A robot's head turns 45 degrees each way on this spindle, and the face's cable has to pass up through its middle. Measure heights from the lower face of the bearing housing.

Two 25 x 37 x 7 mm bearings sit at 0 to 7 mm and 43 to 50 mm. The upper one is pressed on before the spindle goes into the housing. Below, a gear with a 25 mm bore sits between -28 mm and 0, held by an M5 set screw at -23 mm. On top, at 137 mm, stands the head's bracket, with four M4 screws on a 23 mm circle; seen from above, the nearest two lie 45 degrees to either side of the gear's set screw, as the gear also carries the pin that stops the head's turn. A plastic bush of 14 mm outside lines the cable's way at each end.

The head weighs 1.5 kg. A visitor may push it backwards with 100 N, 260 mm up. The drive gives 0.75 N m at most. Indoors, 600 a year.

The push acts 213 mm above the upper bearing's middle, which makes 21 N m. A tube of 25 mm outside and 14 mm inside sees only 15 MPa from that, so aluminium 6061-T6 is ample. The bearings and the cable's bushes set the diameters, not strength.

It is turned and drilled from both ends. One 25 mm diameter serves both bearings and the gear. Just above the upper bearing a 28 mm collar, 2 mm high, bears on the inner ring without touching the outer one; the head's weight rests there.

Above that the spindle is 31 mm across. The four M4 threads on their 23 mm circle then have 2 mm of metal outside and 2.5 mm towards the bore. They are 11 mm deep.

At the bottom a flat is milled 11.7 mm from the axis, from -28 to -18 mm. The gear's set screw bears on it, so the gear can't slip round, and any burr stays below the bearings' diameter.

The model, in build123d:

```python
"""Neck spindle."""

import math
from build123d import *

PITCH = {3: 0.5, 4: 0.7, 5: 0.8, 6: 1.0, 8: 1.0}
NECK_Z = 1213
NECK_H = 50
NECK_THREAD = (4, 11)
NECK_BEARING = (25, 37, 7)
SPINDLE_D, SPINDLE_BORE, SPINDLE_PCD, SPINDLE_END, SPINDLE_TOP = 31, 14, 23, -28, 1350
GEAR_Z = (-18, -10)
UP = (0, 0, 1)
DOWN = (0, 0, -1)


def sin(degrees):
    return math.sin(math.radians(degrees))


def cos(degrees):
    return math.cos(math.radians(degrees))


def at(point, way=UP, across=None):
    """A place whose z points along way."""
    return Location(Plane(point, x_dir=across, z_dir=way))


def slab(x0, x1, y0, y1, z0, z1):
    return Solid.make_box(x1 - x0, y1 - y0, z1 - z0, Plane((x0, y0, z0)))


def circle(d, count, first=0):
    return [(d / 2 * cos(first + 360 * k / count), d / 2 * sin(first + 360 * k / count)) for k in range(count)]


def turned(profile):
    """A round piece about z from the corners (radius, z) of its section."""
    with BuildPart() as part:
        with BuildSketch(Plane.XZ):
            add(Face(Wire.make_polygon(profile)))
        revolve(axis=Axis.Z)
    return part.part.solid()


def tapped_hole(mouth, way, d, depth):
    """A blind thread at its major diameter, with the tap drill running on by three pitches."""
    core, drilled = (d - PITCH[d]) / 2, depth + 3 * PITCH[d]
    return at(mouth, way) * turned([(0, 0), (d / 2, 0), (d / 2, depth), (core, depth), (core, drilled), (0, drilled + 0.6 * core)])


SPINDLE_L = SPINDLE_TOP - NECK_Z
SPINDLE_FLAT = 11.7
GEAR_NOSE = 28

r = NECK_BEARING[0] / 2
with BuildPart() as part:
    add(turned([(SPINDLE_BORE / 2, SPINDLE_END), (r - 0.5, SPINDLE_END), (r, SPINDLE_END + 0.5), (r, NECK_H), (GEAR_NOSE / 2, NECK_H), (GEAR_NOSE / 2, NECK_H + 2),
                (SPINDLE_D / 2, NECK_H + 2), (SPINDLE_D / 2, SPINDLE_L), (SPINDLE_BORE / 2, SPINDLE_L)]))
    add(slab(-r - 1, -SPINDLE_FLAT, -r, r, SPINDLE_END, GEAR_Z[0]), mode=Mode.SUBTRACT)
    add([tapped_hole((x, y, SPINDLE_L), DOWN, *NECK_THREAD) for x, y in circle(SPINDLE_PCD, 4, 45)], mode=Mode.SUBTRACT)

result = part.part
```
